This is the frame of a 25 mm motorized slide; we need 900 a year. Origin: middle of the motor's face, x along the screw, z toward the slide.

- Motor: pilot 22 x 2, M3 at y, z = ±(15.5, 15.5).
- Coupling: 15 across, x = 4 to 24.
- Thrust bearings: 13 outside, x = 30 to 40, held by an M16 x 1 ring from the motor side.
- Nut, flange 20, with its holder: sweeps x = 42 to 77, joined upward to the carriage.
- Two fixed guide rails, 60 x 6 high, centred on x = 44, z = 15.5, backs at y = ±16, M2 screws at y = ±13.5. One needs sideways preload. Seats true within 0.005.
- Switch board: 19 wide, top at z = -15.4, with 0.4 shims.
- Spring rod: 4, at y = 12.2, z = -11, with an M8 plug.
- Far end, x = 88: M5 in the middle, 3 mm dowels at y = ±13.
- Sheet cover: inside ±19.8, fixed at -y only.
- Cable box: outside the cover at -y; its two M3 screws, at x, z = (3.5, -4.3) and (15, 4.3), hold the cover too. Four 0.8 mm switch wires run from it under the cover to a plug that enters the board from -y at x = 17.5.

Thrust peaks at 120 N. Keep it light.

Everything that must line up sits in one piece, so I mill it from 6061 and anodise it. Three walls cross the frame: 5 mm at the motor, 16.5 mm round the bearings, and 10.5 mm at the far end for the M5 thread and dowels. Between them the body is open above and below for the coupling, the nut and the board.

The bearings sit in a bore of 13.01 mm against a 1.5 mm shoulder, with the M16 x 1 thread in front. The rails lie on ledges at z = 12.5. One backs onto a shoulder at y = -16; behind the other is 0.3 mm of room and a 3.1 mm wall with four M2.5 set screws. These seats are finished last, after roughing has let the metal move.

The -y flank stands at 19.79 mm to meet the cover. The other sides stop at 19.4 mm, clear of it, so the sheet cannot strain the guides. Two 4.2 mm holes in the far wall let a key reach the nut's screws.

The model, in CadQuery:

```python
"""Module body."""

import cadquery as cq

X, Y, Z = cq.Vector(1, 0, 0), cq.Vector(0, 1, 0), cq.Vector(0, 0, 1)
PITCH = {2: 0.4, 2.5: 0.45, 3: 0.5, 4: 0.7, 5: 0.8, 6: 1, 8: 1.25}  # metric coarse threads
CORE = {2: 1.6, 2.5: 2.05, 3: 2.5, 4: 3.3, 5: 4.2, 6: 5, 8: 6.8}  # tap drills
COUNTERBORE = {2: 4.2, 2.5: 5, 3: 6, 5: 9}  # for ISO 4762 heads
BREAK, LEAD_IN = 0.4, 0.3
PRESS = 0.02
SIDE = 42
CASE = 88
HALF = SIDE / 2
TRAVEL, OVERRUN = 25, 0.5  # between the limit switches; on to each hard stop
COVER_WALL = 1.21
BOLT = 15.5
PILOT = 22
MOUNTING = [(BOLT, BOLT), (-BOLT, -BOLT)]
RAIL_HIGH = 6
RAIL_BACK = 6
RAIL_HOLE = 3.5
RAIL_HOLES = [-22.5, -7.5, 7.5, 22.5]
GUIDE_Y, GUIDE_Z = 10, 15.5  # the line of the rollers
PRELOAD_SCREW = 2.5
LEDGE = GUIDE_Z - RAIL_HIGH / 2
BEARING, BEARING_WIDE, BEARING_X, BEARING_SHOULDER = 13, 5, 30, 11
BEARING_SEAT, SEAT_MOUTH = BEARING + 0.01, BEARING_X + 1.6  # 13 H7, a push fit behind a lead-in
RING = 16
RING_PITCH = 1
RING_X = 25
COUPLING_HUB = 6.5
COUPLING_X = 4
COUPLING_SCREW = 4.9
COLLAR_X = BEARING_X + 2 * BEARING_WIDE
NUT_X = 42
NUT_LONG = 10
NUT_BOLTS = 7.5
SCREW_END = NUT_X + NUT_LONG + TRAVEL
SPRING_Y = 12.2
SPRING_Z = -11
SPRING_PLUG = 8
SPRING_ROD = 4
COUPLING_KEY = (COUPLING_X + COUPLING_HUB / 2, COUPLING_SCREW)  # under the cable box, a hex key frees the motor's shaft through this hole
BOARD_TOP = -15.4
BOARD_SHIM = 0.4  # a shim of 0.1 to 0.7 at each screw sets the switch beside it, so that it trips 0.2 before the top of the ramp on the nut's holder
BOARD_SEAT = BOARD_TOP + BOARD_SHIM
BOARD_SCREWS = [(34, 6.2, BOARD_SEAT), (83.3, -6.2, BOARD_SEAT)]
HEADER_X = 17.5
BOX_SCREWS = [(3.5, -4.3), (15, 4.3)]
CORE_X, CORE_Z, CORE_HALF, CORE_FLOOR = 11.9, 0.6, 1.9, -17.3
CORE_WAYS = [(-4, CORE_X + CORE_HALF, CORE_Z - CORE_HALF, CORE_Z + CORE_HALF, 1.7),
             (CORE_X - CORE_HALF, CORE_X + CORE_HALF, -14, CORE_Z + CORE_HALF, 1.7)]
BODY, BODY_CHAMFER, MOTOR_WALL, DECK, ROOF = 19.4, 2.2, 5, 12, 7
FLANK = COVER_WALL - HALF  # the cover is screwed to this flank, and stands 0.4 clear of the other three
PILOT_SEAT, MOTOR_THREAD, RAIL_THREAD, BOARD_THREAD, BOX_THREAD = PILOT + 0.05, 8, 6.5, 5.5, 6.5
NEAR_STOP, FAR_STOP = NUT_X - OVERRUN, SCREW_END + OVERRUN
CHANNEL = (-10, CASE + 10, -10.5, 10.5, 0)
RAIL_SEATS = (11.5, CASE - 11.5, -GUIDE_Y - RAIL_BACK, GUIDE_Y + RAIL_BACK + 0.3, 2.5)
WINDOWS = [(MOTOR_WALL, RING_X, -10.5, 10.5, 4.2), (NEAR_STOP, FAR_STOP, -10.5, 10.5, 4.2)]
COUPLING_ROOM, NUT_ROOM = (MOTOR_WALL, RING_X, -12, 16, 4.2), (NEAR_STOP, FAR_STOP, -16, 16, 4.2)
BOARD_BAY = (MOTOR_WALL, CASE + 10, -12, 16, 4.2)
SPRING_WAY, SPRING_ROOF = (MOTOR_WALL, FAR_STOP + 1.5, SPRING_Y - 3.8, 16, 2.5), -5  # clear of the spring as it snakes on its rod
PLUG_WAY, PLUG_ROOF = (HEADER_X - 6.5, HEADER_X + 6.5, -26, -5, 2.5), -9
FLANK_RELIEF, FLANK_DEEP = (20, FAR_STOP, -15, 8, 5), 1.4
WALL_POCKET, WALL_POCKET_Y = (RING_X + 2, NEAR_STOP - 2, -13, 3, 5), -10
SWITCH_BAY, SWITCH_ROOF = (38.5, 82.7, -3.7, 3.7, 2.5), -8.3
RAIL_SCREWS = [(CASE / 2 + x, s * (GUIDE_Y + RAIL_HOLE), LEDGE) for s in (1, -1) for x in RAIL_HOLES]
PRELOAD_SCREWS = [(CASE / 2 + x, BODY, GUIDE_Z) for x in RAIL_HOLES]
MOTOR_SCREWS = [(0, y, z) for y, z in MOUNTING]
DOWEL = 3
DOWEL_Y = 13
DOWEL_SEAT = 7.5
KEY_HOLES = [(CASE, s * NUT_BOLTS, 0) for s in (1, -1)]  # the nut's screws and their key pass through these


def span(u0, u1, v0, v1, r=0):
    """A rectangle between its limits, as a sketch."""
    sketch = cq.Sketch().push([((u0 + u1) / 2, (v0 + v1) / 2)]).rect(u1 - u0, v1 - v0).reset()
    if r:
        sketch = sketch.vertices().fillet(r).reset()
    return sketch


def milled(body, plane, origin, pockets, depth):
    for pocket in pockets:
        body = body.cut(cq.Workplane(plane, origin=origin).placeSketch(span(*pocket)).extrude(depth))
    return body


def drilled(body, mouths, out, d, depth, lead=0):
    """Holes from their mouths inward, against the way out."""
    for p in mouths:
        body = body.cut(cq.Workplane(obj=cq.Solid.makeCylinder(d / 2, depth, cq.Vector(*p), -out)))
        if lead:
            body = body.cut(cq.Workplane(obj=cq.Solid.makeCone(d / 2 + lead, d / 2, lead, cq.Vector(*p), -out)))
    return body


def tapped(body, mouths, out, d, depth):
    """A blind thread, drilled three pitches deeper."""
    body = drilled(body, mouths, out, d, depth)
    return drilled(body, mouths, out, CORE[d], depth + 3 * PITCH[d])


def dowel_mouths(x):
    return [(x, s * DOWEL_Y, 0) for s in (1, -1)]


body = (
    cq.Workplane("YZ")
    .center((FLANK + BODY) / 2, 0)
    .rect(BODY - FLANK, 2 * BODY)
    .extrude(CASE)
    .edges("|X")
    .chamfer(BODY_CHAMFER)
)
for floor, pockets in ((LEDGE, [RAIL_SEATS]), (DECK, [CHANNEL]), (ROOF, WINDOWS)):
    body = milled(body, "XY", (0, 0, floor), pockets, SIDE)
for roof, pockets in ((BOARD_SEAT, [BOARD_BAY]), (ROOF, [COUPLING_ROOM, NUT_ROOM]), (SPRING_ROOF, [SPRING_WAY]), (SWITCH_ROOF, [SWITCH_BAY]),
                      (PLUG_ROOF, [PLUG_WAY])):
    body = milled(body, "XY", (0, 0, roof), pockets, -SIDE)
# the XZ workplane faces -Y
body = milled(body, "XZ", (0, BODY - FLANK_DEEP, 0), [FLANK_RELIEF], -SIDE)
for floor, pockets in ((FLANK_DEEP - BODY, [FLANK_RELIEF]), (WALL_POCKET_Y, [WALL_POCKET]), (CORE_FLOOR, CORE_WAYS)):
    body = milled(body, "XZ", (0, floor, 0), pockets, SIDE)

body = drilled(body, [(0, 0, 0)], -X, PILOT_SEAT, MOTOR_WALL + 1, LEAD_IN)
body = drilled(body, [(RING_X, 0, 0)], -X, RING, BEARING_X - RING_X)
body = drilled(body, [(RING_X, 0, 0)], -X, RING - RING_PITCH, SEAT_MOUTH - RING_X)
body = drilled(body, [(SEAT_MOUTH, 0, 0)], -X, BEARING_SEAT, COLLAR_X - SEAT_MOUTH, BREAK)
body = drilled(body, [(RING_X, 0, 0)], -X, BEARING_SHOULDER, NEAR_STOP - RING_X)
body = tapped(body, MOTOR_SCREWS, -X, 3, MOTOR_THREAD)
body = drilled(body, [(CASE, 0, 0)], X, 5, CASE - FAR_STOP)
body = drilled(body, dowel_mouths(CASE), X, DOWEL - PRESS, DOWEL_SEAT, LEAD_IN)
body = drilled(body, KEY_HOLES, X, COUNTERBORE[2], CASE - FAR_STOP)
body = tapped(body, RAIL_SCREWS, Z, 2, RAIL_THREAD)
body = tapped(body, BOARD_SCREWS, -Z, 2, BOARD_THREAD)
body = drilled(body, PRELOAD_SCREWS, Y, PRELOAD_SCREW, BODY - RAIL_SEATS[3])
body = drilled(body, [(0, SPRING_Y, SPRING_Z)], -X, SPRING_PLUG, MOTOR_WALL + 3 * PITCH[SPRING_PLUG])
body = drilled(body, [(CASE, SPRING_Y, SPRING_Z)], X, SPRING_ROD - PRESS, CASE - FAR_STOP)
body = drilled(body, [(x, FLANK, z) for x, z in BOX_SCREWS[1:]], -Y, 3, 8)
body = tapped(body, [(x, FLANK, z) for x, z in BOX_SCREWS[:1]], -Y, 3, BOX_THREAD)
body = drilled(body, [(COUPLING_KEY[0], FLANK, COUPLING_KEY[1])], -Y, 3, 10)

result = body
```
